Edge tape 0.4 to 3 mm thick runs round a rubber roller 52 mm across, and must not slip down off it. This part turns with the roller and carries the tape's lower edge. It fits on the same 16 mm shaft, between the roller's lower face and a 44 mm clamping washer 15 mm below, held by an M8 screw. It passes under the panel, where 75 mm are free. The tape's edge rubs on it at every strip, with some hot glue. The maker needs 60 a year.

The tape stands between 26 and 29 mm from the axis, so the top face must be flat to more than 29 mm. A disc 60 mm across with 0.5 mm chamfers is flat to 29.5 mm: the thickest tape is carried across its whole edge, and little stands out under the panel.

It is 15 mm thick because it also fills the length between roller and washer. One solid piece replaces a thin plate and a separate spacer, and the long bore keeps the face square to the shaft. The clamped stack turns it, so it has no keyway.

The tape rubs on the rim, which rules out soft aluminium. I take 42CrMo4, turned all over and left bright, so that glue can be scraped off. The same chamfer on both faces lets it be turned over when one is worn.

The part in build123d (millimetres):

```python
"""Support disc."""

import math
from build123d import *

LEAD_IN = 0.5
TAPE_FLOOR = 55
FIRST_BORE = 16
SUPPORT_D = 60
SUPPORT_Z = 40


def outline(corners, mode=Mode.ADD):
    """A closed outline in the open sketch. A corner's third number rounds it, or chamfers it if negative."""
    points, turns = [Vector(c[0], c[1]) for c in corners], []
    for k, corner in enumerate(corners):
        size, here = corner[2] if len(corner) > 2 else 0, points[k]
        back, on = (points[k - 1] - here).normalized(), (points[(k + 1) % len(points)] - here).normalized()
        half = math.radians(back.get_angle(on)) / 2
        reach = size / math.tan(half) if size > 0 else -size
        middle = here + (back + on).normalized() * (size / math.sin(half) - size) if size > 0 else None
        turns.append((here + back * reach, middle, here + on * reach))
    edges = []
    for (start, middle, end), following in zip(turns, turns[1:] + turns[:1]):
        if (end - start).length > 1e-6:
            edges.append(Edge.make_line(start, end) if middle is None else Edge.make_three_point_arc(start, middle, end))
        if (following[0] - end).length > 1e-6:
            edges.append(Edge.make_line(end, following[0]))
    face = Face(Wire(edges))
    add(face if face.normal_at().Z > 0 else -face, mode=mode)


def between(x0, x1, y0, y1, radius=0, mode=Mode.ADD):
    """A rectangle in the open sketch, by its edges."""
    outline([(x0, y0, radius), (x1, y0, radius), (x1, y1, radius), (x0, y1, radius)], mode)


def tube(bore, outside, z0, z1, edge=0.3):
    """The half section of a chamfered ring in the open sketch."""
    between(bore / 2, outside / 2, z0, z1, -edge)


with BuildPart() as disc:
    with BuildSketch(Plane.XZ):
        tube(FIRST_BORE, SUPPORT_D, 0, TAPE_FLOOR - SUPPORT_Z, LEAD_IN)
    revolve(axis=Axis.Z)

result = disc.part
```
